- Closes the top of a small drone's hull and carries its computer and the foot of a scanner bracket.
- Datum: the drone's centre, y forward.
- Hull below: 68 wide, from y −63 to 84, corners of 6 radius. M3 bolts run through at x ±29, y −54, −11, 11 and 60.
- The hull's nose rises through this level from y 82 forward, 44 wide. The plate slides in from behind after the nose is in place.
- Computer on top: 88 g, four M2 from below on 35 × 50 about y 28. A control lead reaches its underside at (0, 18).
- Camera, radio and supply leads come up around y 63, within 15 mm of the centre line.
- Scanner and bracket: about 3 N, partly on the bolts at y −11.
- Bare boards lie underneath. 30 plates a year.

The loads are a few newtons and the bolts clamp the plate all round, so 2 mm is enough. Phenolic laminate insulates the boards below. It is drilled and routed from flat sheet.

The outline repeats the hull's, 68 × 147 with 6 mm corners, so the walls carry its edge. At the front a notch 52 wide goes back to y 81.5. That clears the nose by 0.5 mm and lets the plate slide forward into place.

A 30 × 8 slot at y 63 passes the camera, radio and supply leads together. A 36 × 28 window under the computer lets the control lead through. It ends 11 mm short of the computer's screw centres, so these keep solid laminate. A second window of the same size lies at y −40. Bolt holes are 3.4 and computer holes 2.4, enough to line up eight bolts through a printed hull.

The model, in CadQuery:

```python
"""Top plate. Its underside lies on z = 0, which is 51 above the drone's centre; x and y count from that centre."""

import cadquery as cq

SIDES = (1, -1)
CORNERS = ((1, 1), (-1, 1), (-1, -1), (1, -1))
CLEAR = {2: 2.4, 3: 3.4, 4: 4.5, 5: 5.5, 6: 6.6, 8: 9}  # clearance holes
BODY_HALF, BODY_REAR, BODY_FRONT, BODY_R = 34, -63, 84, 6
TOP_T = 2
BOLT_X, BOLT_ROWS = 29, (-54, -11, 11, 60)
COMPUTER_Y = 28
COMPUTER_HOLES = (35, 50)
CABLE_SLOT_Y = 63
LIDAR_Y = -44
NOSE_HALF = 22


def grid(across, along, x=0, y=0):
    """The corners of a screw pattern; two if one side is 0."""
    return list(dict.fromkeys((x + i * across / 2, y + j * along / 2) for i, j in CORNERS))


BOLTS = [(i * BOLT_X, y) for y in BOLT_ROWS for i in SIDES]


def rounded_plate(width, length, radius, y):
    return (
        cq.Workplane("XY")
        .box(width, length, TOP_T, centered=(True, True, False))
        .edges("|Z")
        .fillet(radius)
        .translate((0, y, 0))
    )


plate = (
    rounded_plate(2 * BODY_HALF, BODY_FRONT - BODY_REAR, BODY_R, (BODY_FRONT + BODY_REAR) / 2)
    .cut(rounded_plate(2 * NOSE_HALF + 8, 5, 2, BODY_FRONT))
    .cut(cq.Workplane("XY").center(0, CABLE_SLOT_Y).slot2D(30, 8).extrude(TOP_T))
)
for y in (LIDAR_Y + 4, COMPUTER_Y):
    plate = plate.cut(rounded_plate(36, 28, 6, y))

bolt_holes = cq.Workplane("XY").pushPoints(BOLTS).circle(CLEAR[3] / 2).extrude(TOP_T)
computer_holes = (
    cq.Workplane("XY")
    .pushPoints(grid(*COMPUTER_HOLES, y=COMPUTER_Y))
    .circle(CLEAR[2] / 2)
    .extrude(TOP_T)
)

result = plate.cut(bolt_holes).cut(computer_holes)
```
